Front cover of a small gearbox that hangs on a flat wall. Datum: output axis and joint face with the housing; z points to the wall. Sizes in mm.
- Brass hub on the axis: knurled 24.04 spigot, pressed in from the front, thin lip flared behind; hexagon, 36 across flats, at z 2.2 to 6.2, pressed in with its corners at least 6° off the x and y axes, clear of the ribs there.
- Wall at z 6.2. Housing to close: x ±31.5, y -62 to 31.5, bulge and ears within x ±35.
- Gear pins to support: 4 diameter at (-15.2, -25.2), tip at z 4.0; 3 diameter at (-6.6, -43.3), tip at z -1.8. Their thrust washers need faces at z 0 and -5.9.
- Dowels, 2.5: (20, 28) and (-20, -59), tips at z 2.0.
- M4 screws: (±24.5, 25) and (±24.5, -55), heads 3.5 high.
- Output wheel behind: front at z -2.4 inside radius 18, at -0.8 out to 24.4.
- Jam loads: 5.5 N m through the hub, 200 N on the larger pin.
- Dry, greased inside. 50,000 a year.

The wall leaves 6.2 mm in front of the joint, and the cover has to hold a hub and two pins in line within it. Die-cast zinc gives thin ribs and blind bosses in one shot.

The plate is 2.2 mm thick, stiffened by a 1.2 mm rim and ribs. The hub's spigot and lip need 4 mm of length, so a 30 mm boss runs back to z -1.8, into the wheel's recess, with 0.6 mm to spare. A 0.8 mm countersink there takes the flared lip.

The larger pin sits in a blind boss that ends at z 6.0, just under the wall, with 1.2 mm left over the hole. At 200 N its seat bears about 14 MPa. The smaller pin gets a 7 mm boss down to z -5.9, which is also its thrust face.

Hub seat, pin seats and dowel holes are all machined from behind in one set-up, so their positions don't depend on the die. The screw holes stay as cast.

The part in build123d (millimetres):

```python
"""Cover."""

import math
from build123d import *

DRAFT = 1.5  # degrees, on bosses and cores
BLEND = 0.5  # at the roots of bosses and walls
STOCK = 0.3  # on cast faces that are machined
LEAD_IN = 0.4
STAGE_1 = (0.6, 10, 37)
STAGE_2 = (0.7, 12, 45)
STAGE_3 = (0.95, 12, 50)
FIRST_SPREAD = 0.25  # the first centres open by this, for the pinion's shift and 0.11 of backlash in all
CENTRES_1, CENTRES_2, CENTRES_3 = (m * (pinion + wheel) / 2 + spread for (m, pinion, wheel), spread in ((STAGE_1, FIRST_SPREAD), (STAGE_2, 0), (STAGE_3, 0)))


def polar(radius, angle):
    return Vector(radius * math.cos(math.radians(angle)), radius * math.sin(math.radians(angle)))


def bearing_to(a, b):
    """The direction from a to b, in degrees."""
    return math.degrees(math.atan2(b.Y - a.Y, b.X - a.X))


MOTOR_AT = Vector(0, -30.5)
SECOND_AT = polar(CENTRES_3, 239)
MOTOR_TO_SECOND = (SECOND_AT - MOTOR_AT).length
FOLD = math.degrees(math.acos((CENTRES_1**2 + MOTOR_TO_SECOND**2 - CENTRES_2**2) / (2 * CENTRES_1 * MOTOR_TO_SECOND)))
FIRST_AT = MOTOR_AT + polar(CENTRES_1, bearing_to(MOTOR_AT, SECOND_AT) + FOLD)
CASE_W, CASE_TOP, CASE_BOTTOM, CASE_R = 63, 31.5, -62, 7
BULGE_R = 19  # round the second cluster
EAR_X, EAR_Y, EAR_TIP, EAR_ROOT = 35, -28.5, 4.4, 8
SCREWS_AT = [Vector(x, y) for x in (-24.5, 24.5) for y in (25, -55)]
DOWELS_AT = [Vector(20, 28), Vector(-20, -59)]  # they keep the hub and the pin seats in line with the housing
DOWEL_D = 2.5
DOWEL_PLAY = 0.03
M4_CLEAR = 4.5
COVER_T, RIM_H, RIM_W, RIB_W, RIB_DRAFT, RIB_EDGE = 2.2, 1.2, 1.3, 1.3, 8, 0.4
RIM_GAP = (-9, 18)  # the rim is left off to the left of and above this point
SPOKE_FROM, SPOKE_TO = 20.5, 30.7  # four ribs that run out toward the hub
BOSS_D, BOSS_TOP, BOSS_PAD_D, CROSS_PAD_D, PAD_H = 11, 6, 15.5, 9, 0.4
STUD_AT, STUD_D, STUD_TOP, STUD_PAD_D = (-16.3, 27), 3.6, 5.2, 4.8
EJECTOR_D, EJECTOR_DEEP = 7.6, 0.15
EJECTORS_AT = [(-23, 12), (-23, -12), (-8.5, 23.5), (9, 24.5), (23, 12), (-22.5, -38), (22.5, -38), (-8.5, -55), (8.5, -55)]
PANEL_AT, PANEL_W, PANEL_H, PANEL_DEEP = (11.5, -44), 12.2, 5.8, 0.3
HUB_SEAT_D, HUB_SEAT_BOSS_D, HUB_END, STAKE = 24, 30, -1.8, 0.8
FIRST_BOSS_D = 7
SHIM_T, END_PLAY = 0.5, 0.4  # both clusters float by 0.4
SECOND_PIN_D = 4
SECOND_PIN_L = 22
FIRST_PIN_D = 3
FIRST_PIN_L = 22
PIN_PLAY = 0.05
FIRST_REAR = -18.5
FIRST_L = 11.7
SECOND_PIN_FOOT, FIRST_PIN_FOOT, PIN_ROOM = -18, -23.8, 0.8
SECOND_PIN_TIP, FIRST_PIN_TIP = SECOND_PIN_FOOT + SECOND_PIN_L, FIRST_PIN_FOOT + FIRST_PIN_L
FIRST_BOSS_END = FIRST_REAR + FIRST_L + END_PLAY + SHIM_T


def tan(angle):
    return math.tan(math.radians(angle))


def half_section(*points):
    """A closed outline of (radius, z) points, to revolve about z."""
    with BuildSketch(Plane.XZ) as section:
        with BuildLine():
            Polyline(*points, close=True)
        make_face()
    return section.sketch


def post(d, start, end, edge=0, root=0, draft=DRAFT):
    """A drafted boss or core: d across at its root, narrower toward its end; root and edge may be rounded."""
    rim = (d / 2 - abs(end - start) * tan(draft), end)
    with BuildPart() as boss:
        with BuildSketch(Plane.XZ):
            with BuildLine():
                wall = Line(rim, (d / 2 - root * tan(draft), start + math.copysign(root, end - start)))
                if root:
                    TangentArc(wall @ 1, (d / 2 + root, start), tangent=wall % 1)
                Polyline((d / 2 + root, start), (0, start), (0, end), rim)
            make_face()
        revolve(axis=Axis.Z)
        if edge:
            fillet(boss.edges().filter_by(GeomType.CIRCLE).sort_by(Axis.Z)[-1 if end > start else 0], edge)
    return boss.part


def bore(d, mouth, end, lead=LEAD_IN, far_lead=0):
    """The room of a machined hole, with a lead-in at its mouth and, if it goes through, at its far end."""
    way = math.copysign(1, end - mouth)
    far = [(d / 2, end - way * far_lead), (d / 2 + far_lead, end)] if far_lead else [(d / 2, end)]
    with BuildPart() as room:
        revolve(half_section((0, mouth), (d / 2 + lead, mouth), (d / 2, mouth + way * lead), *far, (0, end)), axis=Axis.Z)
    return room.part


def case_outline():
    with BuildSketch() as outline:
        with Locations((0, (CASE_TOP + CASE_BOTTOM) / 2)):
            RectangleRounded(CASE_W, CASE_TOP - CASE_BOTTOM, CASE_R)
        with Locations(SECOND_AT):
            Circle(BULGE_R)
        with BuildLine():
            Polyline((-EAR_X, EAR_Y + EAR_TIP / 2), (-CASE_W / 2, EAR_Y + EAR_ROOT / 2), (CASE_W / 2, EAR_Y + EAR_ROOT / 2), (EAR_X, EAR_Y + EAR_TIP / 2),
                     (EAR_X, EAR_Y - EAR_TIP / 2), (CASE_W / 2, EAR_Y - EAR_ROOT / 2), (-CASE_W / 2, EAR_Y - EAR_ROOT / 2), (-EAR_X, EAR_Y - EAR_TIP / 2), close=True)
        make_face()
        fillet([v for v in outline.vertices() if abs(abs(v.X) - CASE_W / 2) < 0.01 and abs(v.Y - EAR_Y) < BULGE_R], 4)
        fillet([v for v in outline.vertices() if abs(abs(v.X) - EAR_X) < 0.01], 0.6)
    return outline.sketch


def cover_casting():
    top = COVER_T + RIM_H
    with BuildPart() as cover:
        extrude(case_outline(), amount=top, taper=DRAFT)
        with BuildSketch(Plane.XY.offset(top)) as fields:  # sunk between rim and ribs
            with Locations((0, (CASE_TOP + CASE_BOTTOM) / 2)):
                RectangleRounded(CASE_W - 2 * RIM_W, CASE_TOP - CASE_BOTTOM - 2 * RIM_W, CASE_R - RIM_W)
            with Locations(SECOND_AT):
                Circle(BULGE_R - RIM_W)
            with Locations(RIM_GAP):
                Rectangle(CASE_W / 2, CASE_TOP, align=(Align.MAX, Align.MIN))
            with Locations(MOTOR_AT):
                Rectangle(2 * EAR_X, RIB_W, mode=Mode.SUBTRACT)
                Rectangle(RIB_W, CASE_W, align=(Align.CENTER, Align.MAX), mode=Mode.SUBTRACT)
            fillet([v for v in fields.vertices() if abs(v.Y - MOTOR_AT.Y) < RIB_W or abs(v.X) < RIB_W], 0.8)
        extrude(amount=-RIM_H, taper=RIB_DRAFT, mode=Mode.SUBTRACT)
        fillet(cover.faces().sort_by(Axis.Z)[-1].edges(), RIB_EDGE)
        spoke_ends = []
        for reach, high in ((SPOKE_FROM, 0.1), (SPOKE_TO, RIM_H)):
            with BuildSketch(Plane.YZ.offset(reach), mode=Mode.PRIVATE) as end:
                with Locations((0, COVER_T)):
                    Trapezoid(RIB_W + 2 * RIM_H * tan(RIB_DRAFT), high, 90 - RIB_DRAFT, align=(Align.CENTER, Align.MIN))
            spoke_ends.append(end.sketch.face())
        spoke = loft(spoke_ends, ruled=True, mode=Mode.PRIVATE)
        with PolarLocations(0, 4):
            add(spoke)
        with Locations(SECOND_AT):  # blind boss for the second cluster's pin
            add(post(BOSS_PAD_D, COVER_T, COVER_T + PAD_H, draft=RIB_DRAFT))
            add(post(BOSS_D, COVER_T + PAD_H, BOSS_TOP, edge=0.5, root=BLEND, draft=3))
        with Locations(MOTOR_AT):
            add(post(CROSS_PAD_D, COVER_T, COVER_T + PAD_H, draft=RIB_DRAFT))
        with Locations(STUD_AT):
            add(post(STUD_PAD_D, COVER_T, COVER_T + PAD_H, draft=RIB_DRAFT))
            add(post(STUD_D, COVER_T, STUD_TOP, edge=0.5, draft=3))
        with Locations(*EJECTORS_AT):
            add(post(EJECTOR_D, COVER_T, COVER_T - EJECTOR_DEEP, draft=RIB_DRAFT), mode=Mode.SUBTRACT)
        with BuildSketch(Plane.XY.offset(COVER_T)):  # sunk name panel
            with Locations(PANEL_AT):
                RectangleRounded(PANEL_W, PANEL_H, 0.8)
        extrude(amount=-PANEL_DEEP, taper=RIB_DRAFT, mode=Mode.SUBTRACT)
        add(post(HUB_SEAT_BOSS_D, 0, HUB_END, edge=0.5, root=BLEND, draft=3))
        with Locations(FIRST_AT):
            add(post(FIRST_BOSS_D, 0, FIRST_BOSS_END, root=BLEND))
            add(post(FIRST_PIN_D - 2 * STOCK, FIRST_BOSS_END, FIRST_PIN_TIP), mode=Mode.SUBTRACT)
        with Locations(SECOND_AT):
            add(post(SECOND_PIN_D - 2 * STOCK, 0, SECOND_PIN_TIP), mode=Mode.SUBTRACT)
        add(post(HUB_SEAT_D - 2 * STOCK, COVER_T, 0, draft=3), mode=Mode.SUBTRACT)
        add(post(HUB_SEAT_D - 2 * STOCK, HUB_END, 0, draft=3), mode=Mode.SUBTRACT)
        add(post(HUB_SEAT_D + 2 * LEAD_IN, COVER_T, COVER_T - 1, draft=45), mode=Mode.SUBTRACT)  # lead-in for the hub
        with Locations(*SCREWS_AT):
            add(post(M4_CLEAR + 2 * COVER_T * tan(DRAFT), COVER_T, 0), mode=Mode.SUBTRACT)
    return cover.part


with BuildPart() as cover:
    add(cover_casting())
    add(bore(HUB_SEAT_D, HUB_END, COVER_T, lead=STAKE), mode=Mode.SUBTRACT)
    with Locations(SECOND_AT):
        add(bore(SECOND_PIN_D + PIN_PLAY, 0, SECOND_PIN_TIP + PIN_ROOM), mode=Mode.SUBTRACT)
    with Locations(FIRST_AT):
        add(bore(FIRST_PIN_D + PIN_PLAY, FIRST_BOSS_END, FIRST_PIN_TIP + PIN_ROOM), mode=Mode.SUBTRACT)
    with Locations(*DOWELS_AT):
        add(bore(DOWEL_D + DOWEL_PLAY, 0, COVER_T, lead=0.3), mode=Mode.SUBTRACT)  # a slip fit, for ISO 8734 pins

result = cover.part
```
